This housing tops a mixer's column and carries motor, gears and planetary drive. Datum: main shaft axis and housing underside; x right, y rearward, z up, in mm. The column takes four M10 screws at x ±39, y 146 and 250. A ring gear below is held by M8 screws on a 75 radius and passes on 133 N m. The main bearing (52 × 15) carries 3 kN that turns with the shaft. Two 42 × 12 bearings sit at (−49.7, 33.6) and (−42.4, 84.0) under steady loads. All three have their upper faces at z 28. A lid closes the greased gears at z 136. The level motor, 140 across and 168 long, has a 50 spigot, its face at y 130 and its axis at z 86; it blows out cooling air. A selector disc with an O-ring 43 across enters from the right at y 15, z 79. Yearly need: 1,500.

One rigid piece should hold every shaft, so I sand-cast it in grey iron over a single core, with 8 mm walls, a floor of 10 to 12 mm and 1.2° of draft. It is painted after machining.

A cross wall carries the motor's spigot and keeps the grease out of the motor bay. Twelve slots in the bay's floor let the air out. One raised pad joins the three bearing seats. The main seat is 0.02 mm tight, because a load that turns with the shaft would make a loose outer ring creep. The other two are 0.015 mm loose, so those bearings slide in.

Bosses make the floor 26 mm thick over the ring gear's screws. Their holes are 19.75 mm deep, so they stay blind and no grease leaks down them. The selector's 42 mm bore opens in a 20° cone to 43.3 mm, which leads the O-ring in.

The model, in CadQuery:

```python
"""Head."""

from math import acos, atan2, cos, degrees, dist, radians, sin, tan
import cadquery as cq


class Holes:
    def __init__(self, name, kind, d, depth, places, along=(0, 0, -1)):  # kind: drill, flat, ream, bore or tap
        self.name, self.kind, self.d, self.depth, self.places, self.along = name, kind, d, depth, places, along


PITCH = {3: 0.5, 4: 0.7, 5: 0.8, 6: 1, 8: 1.25, 10: 1.5, 12: 1.75, 14: 2}
BEARINGS = {6004: (20, 42, 12, 27), 6204: (20, 47, 14, 28.6), 6205: (25, 52, 15, 33.6), "NJ204": (20, 47, 14, 29.7)}  # bore, outside, width, inner ring
UP = (0, 0, 1)
LEFT = (-1, 0, 0)
FRONT = (0, -1, 0)
DRAFT, WALL = 1.2, 8  # of the iron castings
TIGHT = 0.015  # what a seat is smaller than the bearing or pin that is pressed into it
EASY = 0.015  # H7: what a seat is larger than the bearing that slides into it
FAST = 0.02  # N7: what a seat is smaller than a bearing of the main shaft (clearance C3), whose load goes round with the carrier


def polar(r, angle, *z):
    return (r * cos(radians(angle)), r * sin(radians(angle)), *z)


def both(*points):
    """The points on the right, and their twins on the left."""
    return [(side * x, *rest) for x, *rest in points for side in (1, -1)]


def level(points, z):
    return [(x, y, z) for x, y in points]


COLUMN_HALF = 58
COLUMN_TOP_BACK = 270
HEAD_BOLTS = both((39, 146), (39, 250))
HEAD_R, HEAD_BACK, HEAD_H, BELLY, BELLY_R, TAIL_R, FLOOR = 98, 272, 136, 2, 16, 30, 12
NECK_R = 86
CASE_BACK = 114
MOTOR_Y = 130
MOTOR_Z = 86
MOTOR_R = 70
SPIGOT = 50
POCKET_X, POCKET_Y = 66, 60  # the dry corner behind the buttons
PANEL_X = 95
SELECTOR_Y = 15
SELECTOR_Z = 79
PANEL = cq.Plane(origin=(PANEL_X, SELECTOR_Y, SELECTOR_Z), xDir=(0, 0, -1), normal=(1, 0, 0))  # its x points down, its y to the rear
PANEL_MIDDLE, PANEL_SIZE, PANEL_PITCH = (12, 47), (76, 150), (62, 132)
PANEL_SCREWS = [(PANEL_MIDDLE[0] + x, PANEL_MIDDLE[1] + y) for x, y in both((PANEL_PITCH[0] / 2, PANEL_PITCH[1] / 2), (PANEL_PITCH[0] / 2, -PANEL_PITCH[1] / 2))]
STOP_AT = (12, 75)
BUTTON_WINDOW = (74, 28)
AIR_SLOTS, AIR_SLOT = both(*[(72, 146 + 16 * k) for k in range(6)]), (24, 10)  # the motor's air leaves through the floor
MODULE = 2
STARTS = 4
WHEEL_TEETH = 24
LEAD_ANGLE = 13
PINION_TEETH = 17
UPPER_TEETH = 34
FIRST_TEETH = 43
WORM_R, WHEEL_R = STARTS * MODULE / sin(radians(LEAD_ANGLE)) / 2, WHEEL_TEETH * MODULE / cos(radians(LEAD_ANGLE)) / 2
CENTRES = WORM_R + WHEEL_R
LAY_ANGLE = 146
LAY = polar(MODULE * (PINION_TEETH + FIRST_TEETH) / 2, LAY_ANGLE)
INPUT_ANGLE = degrees(acos((-CENTRES - LAY[0]) / (MODULE * (PINION_TEETH + UPPER_TEETH) / 2)))
INPUT = (-CENTRES, LAY[1] + MODULE * (PINION_TEETH + UPPER_TEETH) / 2 * sin(radians(INPUT_ANGLE)))
LOW_SEAT = 28
SHIFT_ROD = (52, -12)
RING_PCR = 75
RING_SCREWS, RING_DOWELS = [polar(RING_PCR, a) for a in (0, 90, 180, 270)], [polar(RING_PCR, a) for a in (45, 205)]
LID_SCREWS, LID_DOWELS = [polar(81, -45), polar(81, -135), (-84, -12), (-80, 118), (26, 121), (78, 52)], [polar(81, -70), (-20, 121)]
CASE_LID_R = 94
CASE_LID_Y = 4
LAND = 10
MOTOR_BOLTS = both((50, 36), (50, -36))
DISC_BORE, LEAD_IN, LEAD_IN_ANGLE = 42, 1.8, 20  # the head's bore, and the cone that leads the O-ring into it (ISO 3601-2)
COWL_R = 72
POST_ANGLE = 105
GUARD_POST_R = 96
GUARD_SWITCH_Y = 105
SWITCH_HOLES = [(11.1, 5.15), (-11.1, -5.15)]


def on(plane, points):
    return [plane.toWorldCoords(point).toTuple() for point in points]


HEAD_OVER = [Holes("MAIN SEAL", "bore", 40, LOW_SEAT + 1, [(0, 0, LOW_SEAT)]), Holes("MAIN BEARING", "bore", 52 - FAST, 15, [(0, 0, LOW_SEAT)]),
             Holes("BEARING RELIEFS", "flat", 35, 14, level([LAY, INPUT], LOW_SEAT)), Holes("LAY AND INPUT BEARINGS", "bore", BEARINGS[6004][1] + EASY, 12, level([LAY, INPUT], LOW_SEAT)),
             Holes("SHIFT ROD", "ream", 12 - TIGHT, 11, level([SHIFT_ROD], LOW_SEAT)),
             Holes("SCREW SEATS", "flat", 18, 17, level(HEAD_BOLTS, FLOOR + 16)),
             Holes("LID DOWELS", "ream", 6 - TIGHT, 10, level(LID_DOWELS, HEAD_H)), Holes("LID SCREWS", "tap", 6, 14, level(LID_SCREWS, HEAD_H))]
CABLE_WAY, AIR_WAY = (34, 214), (-15, 198)
HEAD_UNDER = [Holes("COLUMN SCREW HOLES", "drill", 11, FLOOR + 2, level(HEAD_BOLTS, 0), UP), Holes("CABLE WAY", "flat", 30, FLOOR + 2, level([CABLE_WAY], 0), UP),
              Holes("AIR WAY", "flat", 50, FLOOR + 2, level([AIR_WAY], 0), UP),
              Holes("RING DOWELS", "ream", 8 - TIGHT, 6, level(RING_DOWELS, 0), UP), Holes("RING SCREWS", "tap", 8, 16, level(RING_SCREWS, 0), UP),
              Holes("GUARD POST", "drill", 6, 12, [polar(GUARD_POST_R, POST_ANGLE, 0)], UP),
              Holes("GUARD SWITCH", "tap", 3, 7, [(x, GUARD_SWITCH_Y + y, 0) for x, y in SWITCH_HOLES], UP)]
HEAD_REAR = [Holes("MOTOR SPIGOT", "bore", SPIGOT, MOTOR_Y - CASE_BACK + 3, [(0, MOTOR_Y, MOTOR_Z)], FRONT)]
HEAD_JIG = [Holes("MOTOR BOLTS", "tap", 6, 20, [(x, MOTOR_Y, MOTOR_Z + z) for x, z in MOTOR_BOLTS], FRONT)]
HEAD_SIDE = [Holes("SELECTOR DISC", "bore", DISC_BORE, 11, on(PANEL, [(0, 0)]), LEFT), Holes("PANEL SCREWS", "tap", 4, 11, on(PANEL, PANEL_SCREWS), LEFT)]


def drill(body, table):
    """Cuts the holes. A tapped hole is drilled three pitches deeper than its thread, a reamed one 1 deeper."""
    for hole in table:
        along = cq.Vector(*hole.along)
        end = along * hole.depth
        tool = cq.Solid.makeCylinder(hole.d / 2, hole.depth, cq.Vector(0, 0, 0), along)
        if hole.kind == "drill":
            tool = tool.fuse(cq.Solid.makeCone(hole.d / 2, 0, 0.3 * hole.d, end, along))
        if hole.kind == "tap":
            tool = tool.fuse(cq.Solid.makeCylinder((hole.d - PITCH[hole.d]) / 2, 3 * PITCH[hole.d], end, along))
        if hole.kind == "ream":
            tool = tool.fuse(cq.Solid.makeCylinder(hole.d / 2 - 0.1, 1, end, along))
        body = body.cut(cq.Workplane().pushPoints(hole.places).eachpoint(lambda place: tool.moved(place)))
    return body


def boss(place, z, foot, height, taper=2):
    """A drafted boss, of radius foot at its lower end."""
    return cq.Workplane(obj=cq.Solid.makeCone(foot, foot - height * tan(radians(taper)), height, cq.Vector(*place, z)))


def slot(a, b, width, z, height):
    """An upright block with round ends about a and b."""
    plane = cq.Plane(origin=((a[0] + b[0]) / 2, (a[1] + b[1]) / 2, z), xDir=(b[0] - a[0], b[1] - a[1], 0))
    return cq.Workplane(plane).slot2D(dist(a, b) + width, width).extrude(height)


def outward(place, times):
    return (place[0] * times, place[1] * times)


def roots(part, z):
    """The edges where bosses stand on the level faces at z."""
    return [edge for face in part.faces("|Z").vals() if abs(face.Center().z - z) < 0.01 for wire in face.innerWires() for edge in wire.Edges()]


def nosed(half, back, z=0, middle=0):
    """The plan of the head: round in front, square behind."""
    return (
        cq.Workplane("XY", origin=(0, 0, z))
        .moveTo(half, middle)
        .lineTo(half, back)
        .lineTo(-half, back)
        .lineTo(-half, middle)
        .threePointArc((0, middle - half), (half, middle))
        .close()
    )


def head_body(inset=0, above=0):
    """The head's outer skin, or with an inset the room inside it."""
    grow, bottom = above * tan(radians(DRAFT)) - inset, FLOOR if inset else BELLY
    body = nosed(HEAD_R + grow, HEAD_BACK + grow, HEAD_H + above).extrude(-(HEAD_H + above - bottom), taper=DRAFT)
    body = body.edges(cq.selectors.NearestToPointSelector((0, HEAD_BACK, bottom))).fillet(TAIL_R - inset)

    def belly(e):
        box, y = e.BoundingBox(), e.Center().y
        return box.zmin < HEAD_H - 1 and (y > 1 and box.xlen < 5 or y < -1)

    return body.edges().filter(belly).fillet(BELLY_R - inset)


def head_skin():
    column = (
        cq.Workplane("XY", origin=(0, COLUMN_TOP_BACK / 2 - 1, 0))
        .placeSketch(cq.Sketch().rect(2 * COLUMN_HALF - 2, COLUMN_TOP_BACK - 3).vertices().fillet(8))
        .extrude(TAIL_R, taper=-DRAFT)
    )
    return head_body().union(boss((0, 0), 0, NECK_R - 3, TAIL_R, -DRAFT).union(column))


def bearing_pad(main_r):
    """One pad for the bearings of the three shafts."""
    pad = cq.Sketch().circle(main_r).push([LAY, INPUT]).circle(27)
    for a, b in (((0, 0), LAY), ((0, 0), INPUT), (LAY, INPUT)):
        angle = degrees(atan2(b[1] - a[1], b[0] - a[0]))
        pad = pad.push([((a[0] + b[0]) / 2, (a[1] + b[1]) / 2)]).rect(dist(a, b), 40, angle)
    return pad.reset().clean()


def case_walls():
    """The wall that carries the motor, the ledge for the lid, and the bosses of the gear case."""
    height = HEAD_H - FLOOR + 2
    walls = (
        cq.Workplane("XY", origin=(0, 0, FLOOR - 2))
        .polyline([(-HEAD_R + 5, CASE_BACK), (POCKET_X - WALL, CASE_BACK), (POCKET_X - WALL, POCKET_Y - WALL), (HEAD_R - 5, POCKET_Y - WALL), (HEAD_R - 5, POCKET_Y),
                   (POCKET_X, POCKET_Y), (POCKET_X, MOTOR_Y - 2), (-HEAD_R + 5, MOTOR_Y - 2)])
        .close()
        .extrude(height)
    )
    walls = walls.union(cq.Workplane("XY", origin=(0, 0, FLOOR - 2)).pushPoints(LID_SCREWS[3:]).circle(8).extrude(height))
    for place in (*LID_SCREWS[:3], LID_DOWELS[0]):
        walls = walls.union(slot(place, outward(place, 1.1), 16, FLOOR - 2, height))

    ledge = (
        nosed(HEAD_R - 5, CASE_BACK + 2, HEAD_H - WALL)
        .extrude(WALL)
        .cut(nosed(CASE_LID_R - LAND, HEAD_BACK, HEAD_H - WALL, middle=CASE_LID_Y).extrude(WALL))
        # the upper lay gear goes in here
        .cut(cq.Workplane("XY", origin=(*LAY, HEAD_H - WALL)).circle(MODULE * (UPPER_TEETH + 2) / 2 + 2.5).extrude(WALL))
    )
    walls = walls.union(ledge)

    # over the ring gear's screws, so that their holes stay blind
    low = LOW_SEAT - FLOOR - 1
    for place, toward in zip(RING_SCREWS, (1.2, 0, 1.2, 1.2)):
        walls = walls.union(slot(place, outward(place, toward) if toward else INPUT, 18, FLOOR - 1, low))

    motor = (
        cq.Workplane("XZ", origin=(0, CASE_BACK + 2, MOTOR_Z))
        .circle(MOTOR_R - 2)
        .extrude(-(MOTOR_Y - CASE_BACK - 2))
        .cut(cq.Workplane("XY", origin=(0, 0, HEAD_H)).rect(400, 400).extrude(64))
    )
    pad = cq.Workplane("XY", origin=(0, 0, FLOOR - 1)).placeSketch(bearing_pad(34)).extrude(low, taper=2)
    return (
        walls.union(motor)
        .union(pad)
        .union(boss(SHIFT_ROD, FLOOR - 1, 12 + low * tan(radians(2)), low))
    )


def head_core(past=10):
    core = head_body(WALL, past).cut(case_walls())
    core = core.newObject(roots(core, FLOOR)).fillet(3)
    r = COWL_R + 2
    cowl = (
        cq.Workplane("XZ", origin=(0, HEAD_BACK + past, 0))
        .moveTo(r, MOTOR_Z)
        .lineTo(r, HEAD_H + past)
        .lineTo(-r, HEAD_H + past)
        .lineTo(-r, MOTOR_Z)
        .threePointArc((0, MOTOR_Z - r), (r, MOTOR_Z))
        .close()
        .extrude(TAIL_R + past + 5)
    )
    return core.union(cowl)


head = head_skin().cut(head_core())
head = head.cut(
    cq.Workplane(PANEL).center(*PANEL_MIDDLE).rect(PANEL_SIZE[0] + 1, PANEL_SIZE[1] + 1).extrude(5).edges("|X").fillet(5)
)
head = head.cut(cq.Workplane(PANEL).center(*STOP_AT).rect(*BUTTON_WINDOW).extrude(-11).edges("|X").fillet(8))
head = head.cut(cq.Workplane("XY").pushPoints(AIR_SLOTS).slot2D(*AIR_SLOT).extrude(FLOOR + 4))
head = drill(head, HEAD_OVER + HEAD_UNDER + HEAD_REAR + HEAD_SIDE + HEAD_JIG)
lead_in = cq.Solid.makeCone(
    DISC_BORE / 2, DISC_BORE / 2 + LEAD_IN * tan(radians(LEAD_IN_ANGLE)), LEAD_IN,
    cq.Vector(PANEL_X - LEAD_IN, SELECTOR_Y, SELECTOR_Z), cq.Vector(1, 0, 0),
)
head = head.cut(cq.Workplane(obj=lead_in))

result = head
```
